Please design the inlet that feeds cooling air to a drone's motor and its controller. It sits on the right flank of the body's spine, ahead of the propeller, and flies at 16 m/s in sun and showers.

Positions are from the nose tip. The skin has a slot 9 mm wide and 26 mm long in plan, centred 20 mm right of the centreline and 512 mm aft. Near the slot's front end, 22 mm right, the skin's outer surface is 43 mm high and falls to the right at about 50°. At 550 mm aft and 16 mm right it is 51 mm high. You get the surface itself.

The air enters from the front and goes down through the slot. Give it at least 100 mm² of mouth. The piece is fitted from outside after the body is closed. 60 a year.

I take a tapering round tube and let the body's surface cut it in half lengthwise. At the mouth, 497 mm aft, the circle's centre lies practically on the skin and its radius is 10 mm. With a 1.4 mm wall that leaves half of a circle of 8.6 mm radius, about 115 mm².

The mouth stands 2 mm ahead of the slot's front end, so the whole slot is covered. Behind it the radius shrinks to 9 mm and then to 5 mm at 550 mm aft. There the tube has sunk until only about its wall thickness stands above the skin, and the air has no way on but down the slot.

The lower edge follows the skin with 0.15 mm left for adhesive, and the edge of the wall is bonded there; on the slot's inboard side only about half of its 1.4 mm rests on skin. Sintered PA12 takes the double curve without a tool, and is painted with the body.

The model, in CadQuery:

```python
"""Air scoop."""

from math import exp, sqrt
import cadquery as cq

BODY_ROWS = [  # x, leading edge y, height of the back
    (0, 0, 68), (20, -4, 66), (40, -17, 60), (60, -39, 51), (80, -66, 42),
    (110, -106, 32), (150, -150, 26), (180, -175, 24), (210, -196, 23)]
TAIL_Y = -600
SPINE_ROWS = [(-600, 57), (-560, 48), (-500, 31), (-420, 13), (-340, 3), (-260, 0)]  # y, rise over the back
SPINE_WIDTH = 29
BODY_WALL = 0.8
BOND = 0.15


def curve(table):
    """A natural cubic spline through (x, value) pairs."""
    xs, vs = zip(*table)
    n, h = len(xs), [b - a for a, b in zip(xs, xs[1:])]
    bend = [0.0] * n
    for _ in range(60):
        for i in range(1, n - 1):
            kick = 6 * ((vs[i + 1] - vs[i]) / h[i] - (vs[i] - vs[i - 1]) / h[i - 1])
            bend[i] = (kick - h[i - 1] * bend[i - 1] - h[i] * bend[i + 1]) / (2 * (h[i - 1] + h[i]))

    def value(x):
        i = min(max(sum(x >= k for k in xs) - 1, 0), n - 2)
        b = (x - xs[i]) / h[i]
        a = 1 - b
        return a * vs[i] + b * vs[i + 1] + ((a ** 3 - a) * bend[i] + (b ** 3 - b) * bend[i + 1]) * h[i] ** 2 / 6
    return value


BODY_LEAD, BODY_BACK = (curve([(-r[0], r[k]) for r in BODY_ROWS[:0:-1]] + [(r[0], r[k]) for r in BODY_ROWS]) for k in (1, 2))
SPINE = curve(SPINE_ROWS)


def foil(s):
    """Height of the wing section at the share s of its chord; 1 at the crest."""
    return 2.82 * sqrt(max(s, 0)) * (1 - s) * (1 - s / 4)


def outer(x, y):
    """Height of the back of the body, with its spine, at (x, y)."""
    lead = BODY_LEAD(x)
    s = (lead - y) / (lead - TAIL_Y)
    return BODY_BACK(x) * foil(s) + BODY_WALL * s + SPINE(y) * exp(-abs(x / SPINE_WIDTH) ** 3)


def height(x, y, depth=0.0, e=0.01):
    """Height at (x, y) of the surface that lies depth under the outer one."""
    along_x = (outer(x + e, y) - outer(x - e, y)) / (2 * e)
    along_y = (outer(x, y + e) - outer(x, y - e)) / (2 * e)
    return outer(x, y) - depth * sqrt(1 + along_x ** 2 + along_y ** 2)


def spaced(a, b, steps):
    return [a + (b - a) * k / steps for k in range(steps + 1)]


def slab(box, depth, floor, steps=10):
    """A piece of the body over the box (x0, x1, y0, y1), from the depth under its skin to the level floor."""
    x0, x1, y0, y1 = box
    sections = [
        cq.Workplane("YZ", origin=(x, 0, 0))
        .spline([(y, height(x, y, depth)) for y in spaced(y0, y1, steps)], parameters=spaced(0, 1, steps))
        .lineTo(y1, floor)
        .lineTo(y0, floor)
        .close()
        .val()
        for x in spaced(x0, x1, 14)
    ]
    return cq.Workplane(obj=cq.Solid.makeLoft(sections))


SCOOP_ROWS = [(-497, 22, 43, 10), (-520, 21, 44, 9), (-550, 16, 45, 5)]  # y, x, z, radius
box = (4, 38, -556, -490)


def cone(wall, past):
    sections = [
        cq.Workplane(cq.Plane(origin=(x, y + past * (k == 0), z), xDir=(1, 0, 0), normal=(0, 1, 0)))
        .circle(r - wall)
        .val()
        for k, (y, x, z, r) in enumerate(SCOOP_ROWS)
    ]
    return cq.Workplane(obj=cq.Solid.makeLoft(sections))


result = cone(0, 0).cut(cone(1.4, 1), clean=False).cut(slab(box, -BOND, floor=5), clean=False)
```
